- Holds a processor against a heatsink while both are turned over and lowered onto the socket. Snaps on by hand and takes no clamp load.
- Datum: centre of the heatsink's contact face, x across, y along.
- Heatsink base: ends at y = ±54, 4.5 mm thick. Oblong holes 7.4 x 9.6 mm at ±(34.5, 48.3).
- Nuts' 7 mm ends come through at (34.5, -49), (-34.5, 49) and (±34.5, 0).
- Guide posts at (-34.5, -48.5), bore 6.4, and (34.5, 48.5), bore 5.2.
- Package: 76 mm along y, 56.5 wide, substrate 1.4 thick, its top 4.7 from the contact face. A notch in each end takes a round 2.2 mm key at (2.2, ±38.2).
- Socket body: inside x = ±31, y = -42.4 to 41.9.
- Room 82 x 115 mm.
- UL 94 V-0. 50,000 a year.

One moulding in PC-ABS V0 does it all: tough enough for snaps, and flame-rated. A 1.8 mm deck frames the package. Two hooks go round the base's ends and catch 0.8 mm; two go through the oblong holes and catch 0.7 mm.

The package slides under a fixed latch at one end. At the other it pushes back a latch on a beam 2.6 mm wide, which a slit cuts free. Fixed stops beside the beam limit the package's play, so it can't slip out from under the first latch. The rails sit 4.5 mm from the contact face, 0.2 mm short of the substrate, so clamp load bypasses them. A slot 8 mm wide takes a screwdriver to prise the processor off.

Unequal post bores prevent reversed fitting, and tabs at three corners find the socket. Windows in the deck let the tool form each barb without slides.

Two tongues reach 6.2 mm into the nest, so a lid over 64 mm long must be stepped there.

The model, in CadQuery:

```python
"""Carrier."""

from math import copysign, radians, sin, tan
import cadquery as cq

BASE_L = 108
FRAME_T = 3.5
PLATE_T = 1
STUD_X, STUD_Y, POST_Y = 34.5, 49, 48.5
CORNER_STUDS = [(STUD_X, -STUD_Y), (-STUD_X, STUD_Y)]
POSTS = [(-STUD_X, -POST_Y), (STUD_X, POST_Y)]
POST_BORES = [6.4, 5.2]  # unequal, so that the module can't go on reversed
PACKAGE_L, LID_H, SUBSTRATE_T, PACKAGE_PLAY = 76, 4.7, 1.4, 0.2  # height of the package's lid and thickness of its substrate
DRAFT, DECK_T, DECK_R, EDGE, BLEND = 1, 1.8, 1, 0.3, 0.7
LEAN = tan(radians(DRAFT))
SPREAD = LEAN * DECK_T  # what the draft adds over the deck's thickness
BARB, CLIP_BARB, BARB_LAND, TIP, HOOK_TIP = 1, 0.7, 0.3, 0.9, 0.5  # depth of the barbs
HOOK_X, HOOK_Y, HOOK_W, HOOK_T, HOOK_H, HOOK_SPLAY = 33, BASE_L / 2 + 0.2, 4, 1.3, 8.3, 0.4
HOOK_CATCH = FRAME_T + PLATE_T + 0.3
POST_HOOK_Y, POST_HOOK_W, POST_HOOK_T, POST_HOOK_H = 52.8, 3.4, 1.1, 9.3
KEY_LEG_W, KEY_LEG_H = 3, 4.3
CARRIER_X, CARRIER_Y, CORNER_CUT = 39.5, HOOK_Y + HOOK_T, 3
WING_Y, STEP_X, STEP_Y, BAY_X, BAY_Y = 36, 35.5, 30.5, 15, 48.5
NEST_X, NEST_Y = 25.5, PACKAGE_L / 2 + PACKAGE_PLAY
SEAT_H = LID_H - PACKAGE_PLAY - DECK_T  # lower than the lid, so that the carrier takes no clamp load
LATCH_CATCH = LID_H + SUBSTRATE_T + PACKAGE_PLAY - DECK_T
BEAM_W, SLIT_W, RELIEF_W, RELIEF_L = 2.6, 1.1, 15, 2.4
STOP_X, STOP_W, STOP_H, STOP_LEAD = 27, 2.6, LID_H + SUBSTRATE_T - DECK_T, 0.5  # fixed stops beside the beam keep the package under the near latch
NUT_WINDOW_D, SIGHT_D, SIGHT_AT, PIN_ONE_AT, PIN_ONE = 8.2, 4, (26.5, -48.7), (-28, 50), 5
SHELL_R, SHELL_ANGLE, SHELL_H, SHELL_LEAD, HOOK_BAY, SHUT_OFF = 4.5, 95, 7.5, 0.5, 3.1, 0.4
RAIL_X, RAIL_T, RAIL_L, RAIL_Y, RAIL_SPLAY = 27.1, 2.5, 55.4, -1, 1.7
TAB_W, TAB_T, TAB_H, TAB_LEAD, TAB_R = 4.8, 2, 6.3, 1.2, 0.8
END_TAB_X, SIDE_TAB_X, SIDE_TAB_BACK, NEAR_Y, FAR_Y = 27.4, 31, 1.8, -42.4, NEST_Y + BEAM_W + SLIT_W
RIB_H, FAR_RIB_X, FAR_RIB_W = 1.8, 21, 8.6
PAD_X, PAD_W, FAR_PAD_Y, TONGUE_Y = 9.7, 5.4, 36.7, -32
NEAR_PADS = [(x, (NEAR_Y - NEST_Y) / 2) for x in (-PAD_X, PAD_X)]
FAR_PADS = [(x, (FAR_PAD_Y + NEST_Y + BEAM_W) / 2) for x in (-PAD_X, PAD_X)]
CORE_W, CORE_L, CORE_H = 2.6, 1.6, 3  # pockets under the pads
LATCH_X, LATCH_W, LATCH_T, KEY_X, KEY_R = 1.4, 5.2, 1.7, 2.2, 1.1
CLIP_X, CLIP_W, CLIP_T, CLIP_WINDOW = 12.6, 3.2, 1.7, 1.4
PINS = [(-28.3, 31.5, 2.6), (-26.8, 35.3, 2), (28.3, -32.8, 2.6)]
BRIDGE_Y, BRIDGE_L, PRY_W, PRY_H, PRY_SPLAY = 29.5, 12, 8, 2.7, 0.8  # a screwdriver goes under it to prise the processor off
MARK_D, MARK_DEPTH = 3.2, 0.1  # ejector marks
MARKS = [(-35.8, -40), (-36, 39.5), (36, -39), (-28.5, -52.3), (33.5, 42), (-PAD_X, -34.5), (PAD_X, -34.5)]
PANEL_W, PANEL_L, PANELS = 5.5, 1.6, [(-12.5, -53.3), (14, -53.3)]
HALF_TURN = [cq.Location((0, 0, 0)), cq.Location((0, 0, 0), (0, 0, 1), 180)]
LATCHES = [cq.Location((LATCH_X, -NEST_Y, DECK_T)), cq.Location((LATCH_X, NEST_Y, DECK_T), (0, 0, 1), 180)]
CLIPS = [cq.Location((side * CLIP_X, FAR_Y + CLIP_W / 2, DECK_T), (0, 0, 1), side * 90) for side in (-1, 1)]
HOOKS = [turn * cq.Location((HOOK_X, -HOOK_Y, 0), (0, 1, 0), 180) for turn in HALF_TURN]
POST_HOOKS = [turn * cq.Location((STUD_X, POST_HOOK_Y, 0), (0, 1, 0), 180) for turn in HALF_TURN]


def rounded(corners, plane="XY", grow=0):
    """A closed outline from anticlockwise corners (x, y, radius), moved outwards by grow."""
    points, bends = [cq.Vector(x, y) for x, y, _ in corners], []
    for before, at, after, (_, _, r) in zip(points[-1:] + points, points, points[1:] + points[:1], corners):
        u, v = (before - at).normalized(), (after - at).normalized()
        half, inward = u.getAngle(v) / 2, (u + v).normalized()
        if grow:
            out = copysign(grow, v.cross(u).z)
            at = at - inward * (out / sin(half))
            r = r + out if r else 0
        bends.append([at + u * (r / tan(half)), at + inward * (r / sin(half) - r), at + v * (r / tan(half))] if r else [at])
    start = bends[-1][-1]
    outline = cq.Workplane(plane).moveTo(start.x, start.y)
    for bend in bends:
        outline = outline.lineTo(bend[0].x, bend[0].y)
        if bend[1:]:
            outline = outline.threePointArc(*bend[1:])
    return outline.close()


def placed(body, *places):
    """Copies of a body at the places."""
    return cq.Workplane().newObject([body.val().moved(place) for place in places])


def upright(width, thick, height, lead=EDGE, corner=EDGE, splay=0, catch=0, barb=BARB, tip=TIP, root=0, flank=0):
    """A drafted tab, rib or hook on z = 0, blended in at its back (root) and ends (flank).
    Its working face looks to +y from y = 0, and ends in a lead-in, or in a barb at the height catch."""
    def foot(u, blend):
        return [(-u, 0, blend), (-u - blend, 0, 0), (-u - blend, -EDGE, 0)] if blend else [(-u, 0, 0), (-u, -EDGE, 0)]

    back, half = LEAN * height - thick, width / 2 - max(splay, LEAN * height)
    if catch:
        nose = [(LEAN * catch, catch), (barb, catch), (barb, catch + BARB_LAND), (back + tip, height)]
    else:
        nose = [(-LEAN * (height - lead), height - lead), (-LEAN * height - 0.7 * lead, height)]
    end = [(-half, height, corner), *foot(width / 2, flank)]
    side = [*foot(thick, root), *[(y, z, 0) for y, z in [(0, -EDGE), (0, 0), *nose]], (back, height, EDGE)]
    front = end + [(-x, z, r) for x, z, r in end[::-1]]
    return rounded(side, "YZ").extrude(width, both=True).intersect(rounded(front, "XZ").extrude(2 * thick, both=True))


def pry_slot():
    """The room under the carrier's bridge."""
    return (
        cq.Workplane("YZ", origin=(NEST_X - SHUT_OFF, 0, 0))
        .center(BRIDGE_Y + PRY_SPLAY / 2, 0)
        .polyline([(-PRY_W / 2, 0), (PRY_W / 2, 0), (PRY_W / 2 - PRY_SPLAY, PRY_H), (PRY_SPLAY - PRY_W / 2, PRY_H)])
        .close()
        .extrude(RAIL_X + RAIL_T - NEST_X + 2 * SHUT_OFF)
    )


def pad_cores():
    return cq.Workplane().pushPoints(NEAR_PADS + FAR_PADS).rect(CORE_W, CORE_L).extrude(CORE_H, taper=DRAFT)


def barb_windows():
    """The room in the deck through which the mould forms the barbs of the latches and clips."""
    windows = cq.Workplane()
    for places, width, reach in ((LATCHES, LATCH_W, 2 * KEY_R), (CLIPS, CLIP_W, CLIP_WINDOW)):
        window = (
            cq.Workplane("XY", origin=(0, -SPREAD, -DECK_T))
            .rect(width + 2 * SHUT_OFF + 2 * SPREAD, reach + 2 * SPREAD, centered=(True, False))
            .extrude(DECK_T, taper=DRAFT)
        )
        windows = windows.add(placed(window, *places))
    return windows


def carrier_deck():
    """The carrier's flat frame: two end bars joined by two narrow sides."""
    x, y, side, r = CARRIER_X, CARRIER_Y, RAIL_X + RAIL_T, DECK_R
    wing = [(x, WING_Y, r), (STEP_X, WING_Y, r), (STEP_X, STEP_Y, 2 * r), (side, STEP_Y, r)]
    outline = [(-x, -y, r), (x - CORNER_CUT, -y, r), (x, CORNER_CUT - y, r), *[(u, -v, k) for u, v, k in wing],
               (side, WING_Y, EDGE), (x, WING_Y, r), (x, y, r), (BAY_X, y, r), (BAY_X, BAY_Y, r), (-BAY_X, BAY_Y, r), (-BAY_X, y, r), (-x, y, 0),
               *[(-u, v, k) for u, v, k in wing], *[(-u, -v, k) for u, v, k in wing[::-1]]]
    deck = cq.Workplane(obj=cq.Solid.makeLoft([rounded(outline, grow=SPREAD).val(), rounded(outline, top).val()], True))
    deck = deck.faces(">Z").edges().fillet(EDGE)
    nest = [(-NEST_X, -NEST_Y, r), (NEST_X, -NEST_Y, r), (NEST_X, NEST_Y, r), (-NEST_X, NEST_Y, r)]
    deck = deck.cut(rounded(nest, top).extrude(-DECK_T, taper=DRAFT))
    for start, stop in ((-NEST_Y - EDGE, TONGUE_Y + SPREAD), (FAR_PAD_Y - SPREAD, NEST_Y + EDGE)):  # tongues under the pads
        deck = deck.union(
            cq.Workplane()
            .pushPoints([(-PAD_X, start), (PAD_X, start)])
            .rect(PAD_W + 2 * SPREAD, stop - start, centered=(True, False))
            .extrude(DECK_T, taper=DRAFT)
        )
    for width, length in ((2 * NEST_X, SLIT_W), (RELIEF_W, RELIEF_L)):  # the slit frees the far latch's spring beam
        deck = deck.cut(
            cq.Workplane(top)
            .moveTo(0, NEST_Y + BEAM_W)
            .rect(width, length, centered=(True, False))
            .extrude(-DECK_T, taper=DRAFT)
        )
    deck = deck.cut(cq.Workplane(top).pushPoints(CORNER_STUDS).circle(NUT_WINDOW_D / 2).extrude(-DECK_T, taper=DRAFT))
    deck = deck.cut(cq.Workplane(top).pushPoints([SIGHT_AT]).circle(SIGHT_D / 2).extrude(-DECK_T, taper=DRAFT))
    u, v = PIN_ONE_AT
    return deck.cut(rounded([(u, v, EDGE), (u, v - PIN_ONE, EDGE), (u + PIN_ONE, v, EDGE)], top).extrude(-DECK_T, taper=DRAFT))


top = cq.Plane((0, 0, DECK_T), (1, 0, 0), (0, 0, 1))


def on_deck(x, y, turn=0):
    return cq.Location((x, y, DECK_T), (0, 0, 1), turn)


carrier = carrier_deck()

# Rails, far pads and bridge seat the processor's substrate; the near pads stand just off its end
carrier = carrier.union(placed(upright(RAIL_L, RAIL_T, SEAT_H, splay=RAIL_SPLAY),
                               on_deck(-RAIL_X, RAIL_Y, -90), on_deck(RAIL_X, RAIL_Y, 90)))
carrier = carrier.union(placed(upright(PAD_W, -NEAR_Y - NEST_Y, SEAT_H),
                               on_deck(-PAD_X, -NEST_Y), on_deck(PAD_X, -NEST_Y)))
carrier = carrier.union(placed(upright(PAD_W, NEST_Y + BEAM_W - FAR_PAD_Y, SEAT_H),
                               on_deck(-PAD_X, FAR_PAD_Y, 180), on_deck(PAD_X, FAR_PAD_Y, 180)))
carrier = carrier.union(placed(upright(BRIDGE_L, RAIL_X + RAIL_T - NEST_X, SEAT_H, splay=PRY_SPLAY),
                               on_deck(NEST_X, BRIDGE_Y, 90)))
carrier = carrier.cut(pry_slot()).cut(pad_cores())

# Ribs, and the tabs that find the socket's body at three corners
carrier = carrier.union(placed(upright(2 * END_TAB_X, TAB_T, RIB_H, root=BLEND), on_deck(0, NEAR_Y)))
carrier = carrier.union(placed(upright(FAR_RIB_W, TAB_T, RIB_H, root=BLEND),
                               on_deck(-FAR_RIB_X, FAR_Y, 180), on_deck(FAR_RIB_X, FAR_Y, 180)))
carrier = carrier.union(placed(upright(TAB_W, TAB_T, TAB_H, TAB_LEAD, TAB_R, root=BLEND, flank=BLEND),
                               on_deck(-END_TAB_X, NEAR_Y), on_deck(END_TAB_X, NEAR_Y), on_deck(-END_TAB_X, FAR_Y, 180),
                               on_deck(-SIDE_TAB_X, NEAR_Y + SIDE_TAB_BACK, -90), on_deck(SIDE_TAB_X, NEAR_Y + SIDE_TAB_BACK, 90),
                               on_deck(-SIDE_TAB_X, FAR_Y - SIDE_TAB_BACK, -90)))
for x, y, d in PINS:
    carrier = carrier.union(cq.Workplane(top).moveTo(x, y).circle(d / 2).extrude(SEAT_H, taper=DRAFT))

# End stops and latches for the package, each latch with a key for its notch, and two side clips
carrier = carrier.union(placed(upright(STOP_W, TAB_T, STOP_H, STOP_LEAD, root=BLEND),
                               on_deck(-STOP_X, NEST_Y, 180), on_deck(STOP_X, NEST_Y, 180)))
carrier = carrier.union(placed(upright(LATCH_W, LATCH_T, TAB_H, corner=TAB_R, catch=LATCH_CATCH, flank=BLEND), *LATCHES))
carrier = carrier.union(placed(upright(CLIP_W, CLIP_T, TAB_H, corner=TAB_R, catch=LATCH_CATCH, barb=CLIP_BARB), *CLIPS))
carrier = carrier.cut(barb_windows())
carrier = carrier.union(
    cq.Workplane("XY", origin=(0, 0, DECK_T + LATCH_CATCH))
    .pushPoints([(KEY_X, -NEST_Y), (KEY_X, NEST_Y)])
    .circle(KEY_R)
    .extrude(-DECK_T - LATCH_CATCH, taper=DRAFT)
)

# Hooks round the frame's ends and through its post holes, and a leg that marks the pin-one corner
carrier = carrier.union(placed(upright(HOOK_W, HOOK_T, HOOK_H, splay=HOOK_SPLAY, catch=HOOK_CATCH, tip=HOOK_TIP, flank=DECK_R), *HOOKS))
carrier = carrier.union(placed(upright(POST_HOOK_W, POST_HOOK_T, POST_HOOK_H, corner=TAB_R, catch=HOOK_CATCH, tip=HOOK_TIP), *POST_HOOKS))
# windows through which the mould forms their barbs
half, depth = HOOK_W / 2 + 3 * SHUT_OFF, HOOK_Y - STUD_Y
hook_window = rounded([(-half, 0, BLEND), (half, 0, BLEND), (half, depth, BLEND), (-half, depth, BLEND)], top, SPREAD)
hook_window = hook_window.extrude(-DECK_T, taper=DRAFT)
carrier = carrier.cut(placed(hook_window, *[turn * cq.Location((HOOK_X, -HOOK_Y, 0)) for turn in HALF_TURN]))
root, depth = POST_HOOK_W / 2 + SHUT_OFF, CARRIER_Y + EDGE - POST_HOOK_Y
post_window = rounded([(-root, 0, 0), (root, 0, 0), (HOOK_BAY, depth, 0), (-HOOK_BAY, depth, 0)], top, SPREAD)
post_window = post_window.extrude(-DECK_T, taper=DRAFT)
carrier = carrier.cut(placed(post_window, *[turn * cq.Location((STUD_X, POST_HOOK_Y, 0)) for turn in HALF_TURN]))
carrier = carrier.union(placed(upright(KEY_LEG_W, HOOK_T, KEY_LEG_H, corner=TAB_R),
                               cq.Location((KEY_LEG_W / 2 - CARRIER_X, HOOK_Y, 0), (1, 0, 0), 180)))

# Shells that lead the socket's posts through the frame
reach = 2 * SHELL_R * tan(radians(SHELL_ANGLE / 2))
wedge = (
    cq.Workplane()
    .polyline([(0, 0), (reach, 2 * SHELL_R), (-reach, 2 * SHELL_R)])
    .close()
    .extrude(-SHELL_H, taper=DRAFT)
)
for turn, bore in zip(HALF_TURN, POST_BORES):
    shell = (
        cq.Workplane("XZ")
        .polyline([
            (bore / 2, 0),
            (bore / 2 + LEAN * SHELL_H, -SHELL_H),
            (SHELL_R - LEAN * SHELL_H - SHELL_LEAD, -SHELL_H),
            (SHELL_R - LEAN * (SHELL_H - SHELL_LEAD), SHELL_LEAD - SHELL_H),
            (SHELL_R, 0),
        ])
        .close()
        .revolve(360, (0, 0, 0), (0, 1, 0))
        .intersect(wedge)
    )
    carrier = carrier.union(placed(shell, turn * cq.Location((*POSTS[0], 0))))
for post, bore in zip(POSTS, POST_BORES):
    carrier = (
        carrier.copyWorkplane(cq.Workplane(top))
        .pushPoints([post])
        .cskHole(bore, bore + 2 * EDGE, 90, depth=DECK_T)
    )

# Ejector marks and sunk panels
carrier = carrier.cut(cq.Workplane(top).pushPoints(MARKS).circle(MARK_D / 2).extrude(-MARK_DEPTH))
carrier = carrier.cut(cq.Workplane(top).pushPoints(PANELS).rect(PANEL_W, PANEL_L).extrude(-MARK_DEPTH))
carrier = carrier.cut(
    cq.Workplane("XY", origin=(0, 0, DECK_T + SEAT_H))
    .pushPoints(NEAR_PADS)
    .circle(MARK_D / 2 - EDGE)
    .extrude(-MARK_DEPTH)
)

result = carrier
```
